Rotor mast for an unmanned helicopter, 40 a year. It turns at up to 1,150 rpm, carries 36 N m at peak and about 220 N of lift, and is bent in the plane of the two blades.

Heights from the lower face of the lower bearing:
- Bearings 15 x 32 x 9 at 0 to 9 and 91 to 100 mm. The lower one takes lift, through a cap drawn up by an M6 screw. The upper one takes the weight on the ground, through a 0.5 mm shim above it.
- The gear wheel's hub, bore 15, is held by a 6 mm fitted bolt at 41 mm, square to the blades.
- A steel ball, bore 15, slides between 119 and 145 mm.
- A collar, bore 15, centred at 161 mm, is held by an M4 set screw along the blades and must always stand at the same angle to the blades.
- The rotor hub's blind bore, 15 across, reaches from 166 to 198 mm, with a 6 mm fitted bolt at 188 mm along the blades.

Everything above the upper bearing goes on from the top.

Every bore is 15 mm, so the mast keeps that size from end to end, 197 mm long. In torsion the weak sections are the 6 mm cross holes. There the torsion modulus falls from 663 to about 440 mm³, and 36 N m gives 82 MPa. 42CrMo4 bar as supplied, near 30 HRC, has ample margin and needs no heat treatment that could bend it.

A collar 19 mm across and 2 mm thick rests on the shim and carries the weight. Below it a 0.5 mm fillet eases the corner, and above it a 5 mm cone leads back to the shaft. The upper bearing's seat is 0.01 mm over size for a light press. From the cone up the shaft is 0.04 mm under, so the ball slides and the hub goes on by hand.

The wheel's bolt hole runs square to the blades, so bending leaves it on the neutral line. A drilled dimple at 161 mm fixes the collar's angle. The foot has an M6 thread, 15 mm deep.

It is turned, the holes are reamed, and seats, fillet and slide are ground.

The part in CadQuery (millimetres):

```python
"""Mast."""

import cadquery as cq

LEAD_IN, SLIP = 0.5, 0.04  # chamfer of seats and shaft ends; play of a pilot, off the shaft
SNUG = 0.01
PITCH = {6: 1}  # ISO 261 coarse
DECK_T, LOWER_DECK_Z, UPPER_DECK_Z, DECK_BOSS = 8, 395, 448, 4
DECK_TOP = UPPER_DECK_Z + DECK_T
WHEEL_BOLT_Z = 432
MAST_D, MAST_FOOT, MAST_TOP, MAST_FILLET, MAST_BLEND = 15, LOWER_DECK_Z - DECK_BOSS, 588, 0.5, 5
HEAD_BOLT_Z = 579
CROSS_BOLT_D = 6
TOWER_H = 35
SHIM_T = 0.5  # peeled until the mast has no end play
MAST_COLLAR, MAST_COLLAR_D, MAST_PRESS_L = DECK_TOP + TOWER_H + SHIM_T, 19, 10
DRIVER_Z = 552
DIMPLE_D, DIMPLE_DEPTH, DRILL_POINT = 4.1, 0.5, 0.3


def blind_thread(size, depth):
    """A tapped hole, drilled three pitches deeper."""
    drilled = cq.Workplane("XY").circle((size - PITCH[size]) / 2).extrude(depth + 3 * PITCH[size])
    return cq.Workplane("XY").circle(size / 2).extrude(depth).union(drilled)


def make_mast():
    """Its origin is its lower end; it keeps its full diameter into the hub."""
    collar, top = MAST_COLLAR - MAST_FOOT, MAST_TOP - MAST_FOOT
    r, press_r, collar_r, upper_r = MAST_D / 2, (MAST_D + SNUG) / 2, MAST_COLLAR_D / 2, (MAST_D - SLIP) / 2
    mast = (
        cq.Workplane("XZ")
        .moveTo(0, 0)
        .lineTo(r - LEAD_IN, 0)
        .lineTo(r, LEAD_IN)
        .lineTo(r, collar - MAST_PRESS_L)
        .lineTo(press_r, collar - MAST_PRESS_L)
        .lineTo(press_r, collar - MAST_FILLET)
        .tangentArcPoint((MAST_FILLET, MAST_FILLET), relative=True)
        .lineTo(collar_r - 0.3, collar)
        .lineTo(collar_r, collar + 0.3)
        .lineTo(collar_r, collar + 2)
        .lineTo(upper_r, collar + 2 + MAST_BLEND)
        .lineTo(upper_r, top - LEAD_IN)
        .lineTo(upper_r - LEAD_IN, top)
        .lineTo(0, top)
        .close()
        .revolve(360, (0, 0, 0), (0, 1, 0))
    )
    mast = mast.cut(blind_thread(6, 15))
    for z, plane in ((WHEEL_BOLT_Z, "XZ"), (HEAD_BOLT_Z, "YZ")):  # reamed; the lower lies in the neutral plane of the rotor's moment
        bolt = cq.Workplane(plane, origin=(0, 0, z - MAST_FOOT)).circle(CROSS_BOLT_D / 2).extrude(MAST_D, both=True)
        mast = mast.cut(bolt)
    dimple = (  # clocks the driver collar, and so the swashplate, to the blades
        cq.Workplane("XZ", origin=(-MAST_D / 2, 0, DRIVER_Z - MAST_FOOT))
        .polyline([(0, 0), (DIMPLE_DEPTH + DRILL_POINT * DIMPLE_D, 0), (DIMPLE_DEPTH, DIMPLE_D / 2), (0, DIMPLE_D / 2)])
        .close()
        .revolve(360, (0, 0, 0), (1, 0, 0))
    )
    return mast.cut(dimple)


result = make_mast()
```
